We need the corner uprights for the left end of a machine's welded base frame, one at the front and one at the rear. Datum: plate axis x = y = 0, floor z = 0.

The frame's outer faces are x = -515 and y = ±465. Long rails end at x = -465 and cross rails at y = ±415, and both kinds are 50 mm wide. The lower ones occupy z = 55 to 135. The upper ones occupy z = 722 to 772, and a 12.7 mm deck lies on them and covers the corner.

On both outer faces the post carries 16 mm bosses for the sheet covers, at z = 130 and 725, in line with the rails' centres.

Deck, pan and standing water weigh about 145 kg over four posts, and a 100 kg fitter may stand on the corner: 1.3 kN in all. The floor is hosed down. Yearly need: 120.

This post joins four rails at a corner and holds up a deck. The load hardly matters: 1,300 N on 708 mm² is 2 MPa. What sets the section is the rails. A square hollow section of 50 x 50 x 4 mm is as wide as they are, so they butt against its inner faces with plain square cuts, and the outer faces of the frame stay flush for the covers.

The post runs the full height from z = 55 to the deck's underside, 717.3 mm, so the rails are the pieces that end at the corner. Its faces are flat over 38 mm, enough for the 16 mm bosses and their welds.

S235 welds readily and is painted with the frame. Hollow, the post weighs 4 kg; a solid bar would weigh 14 kg. The deck shuts the top end. The foot stays open, so water that gets in runs out.

The part in CadQuery (millimetres):

```python
"""Left post. The origin is the middle of its foot, which lies at x = -490, y = -440 or 440, z = 55 from the brief's datum."""

import cadquery as cq

PLATE = 12.7
TUBE = 50
TUBE_WALL = 4
TUBE_R = 6
BASE_Z = 55
LOW_DECK = 785
LOW_TOP = LOW_DECK - PLATE


def box_tube(w, h, length):
    """Hollow section along z from 0, w along x."""
    outer = cq.Workplane("XY").rect(w, h).extrude(length).edges("|Z").fillet(TUBE_R)
    inner = (
        cq.Workplane("XY")
        .rect(w - 2 * TUBE_WALL, h - 2 * TUBE_WALL)
        .extrude(length)
        .edges("|Z")
        .fillet(TUBE_R - TUBE_WALL)
    )
    return outer.cut(inner)


w = TUBE
h = TUBE
length = LOW_TOP - BASE_Z

result = box_tube(w, h, length)
```
